A prosthetic hand must keep its grip when the motor stops. Design the element that lets the motor turn a shaft either way, but jams when the shaft tries to turn the motor.

It works in a plain steel bore, 13.4 mm across and 6.1 mm long, greased. Inside, on the same axis, are the output's lug, reaching out to a radius of 5.7 mm, and the motor side's dog, reaching to 5.2. Between their flanks are two gaps 1.9 mm wide. Their centre lines run parallel to the radii at +60° and -60° from the lug's middle, 1.2 mm nearer to the lug. The dog pushes toward the lug across a gap; the lug pushes back.

It must hold 0.2 N m with a wide margin, and drag with no more than 20 N mm at 780 rpm. 300 a year.

A coil that presses outward in the bore does this with one piece of wire. When the dog pulls a tang ahead, the coil winds smaller and runs free. When the lug pushes a tang back, the coil grows and jams. One tang serves each direction.

The wire is spring steel, 0.7 mm square. Six and two-thirds turns at a pitch of 0.74 mm stand 5.6 mm high, which fits the bore and brings the ends to ±60°. Each end bends inward at a radius of 1.2 mm and runs 1.2 mm straight, down the middle of its gap with 0.6 mm of play on both sides. That play absorbs the coiling error between the tangs.

The turns and angles above are those of the spring wound up in the bore, as the model shows it. Coiled 0.3 mm larger than the bore, with 6.51 turns, which is 55° less, it should drag with about 15 N mm. At a friction of 0.1, 6.67 turns multiply that by e^4.2 = 66, to about 1 N m. Both figures need a test.

The tangs are weaker than that grip. At 0.2 N m the lug presses one of them with 39 N, 1.2 mm inside the coil's centre line. These 47 N mm would bend a round wire of 0.7 mm to 1400 MPa, and it takes a set from about 1500, which misses the wide margin. The square wire is bent to 820 MPa in the same bore and gaps, so a tang takes a set only at 1500 / 820 = 1.8 times the load, or 0.37 N m. Square wire is also 1.7 times as stiff, which is why it is coiled only 0.3 mm larger than the bore; round wire would need 0.52 for the same drag. Coiling strays by up to 0.27 mm either way, which would leave a grip of only 0.1 N m at one end and a drag of 28 N mm at the other. So every spring must be measured, and only those 0.2 to 0.4 mm larger than the bore used: they drag with 10 to 20 N mm and grip with 0.7 to 1.3 N m.

The model, in CadQuery:

```python
"""Lock spring, drawn as wound up in its bore; the free coil is larger and has fewer turns. The lug's middle lies on +x."""

import math
import cadquery as cq

LOCK_BORE_D = 13.4
LOCK_WIRE = 0.7  # square
LOCK_TURNS = 6 + 2 / 3
LOCK_PITCH = 0.74
TANG_BEND_R = 1.2
TANG_L = 1.2
LOCK_COIL_R, TANG_WAY = (LOCK_BORE_D - LOCK_WIRE) / 2, 180 * (math.ceil(LOCK_TURNS) - LOCK_TURNS)


def lock_spring_path():
    helix = cq.Wire.makeHelix(LOCK_PITCH, LOCK_PITCH * LOCK_TURNS, LOCK_COIL_R)
    coil = helix.rotate(cq.Vector(0, 0, 0), cq.Vector(0, 0, 1), TANG_WAY).Edges()[0]
    edges = [coil]
    for end, way in (
        (coil.startPoint(), coil.tangentAt(0) * -1),
        (coil.endPoint(), coil.tangentAt(1)),
    ):
        inward = cq.Vector(-end.x, -end.y, 0).normalized()
        corner = end + (way + inward) * TANG_BEND_R
        edges += [
            cq.Edge.makeTangentArc(end, way, corner),
            cq.Edge.makeLine(corner, corner + inward * TANG_L),
        ]
    return cq.Wire.assembleEdges(edges)


path = lock_spring_path()
spring = (
    cq.Workplane(cq.Plane(path.startPoint(), xDir=(0, 0, 1), normal=path.tangentAt(0)))
    .transformed(rotate=(0, 0, math.degrees(math.atan2(LOCK_PITCH, 2 * math.pi * LOCK_COIL_R))))  # tilted by the coil's slope
    .rect(LOCK_WIRE, LOCK_WIRE)
    .sweep(path, isFrenet=True, transition="transformed")  # this keeps the wire flat on the bore
)

result = spring
```
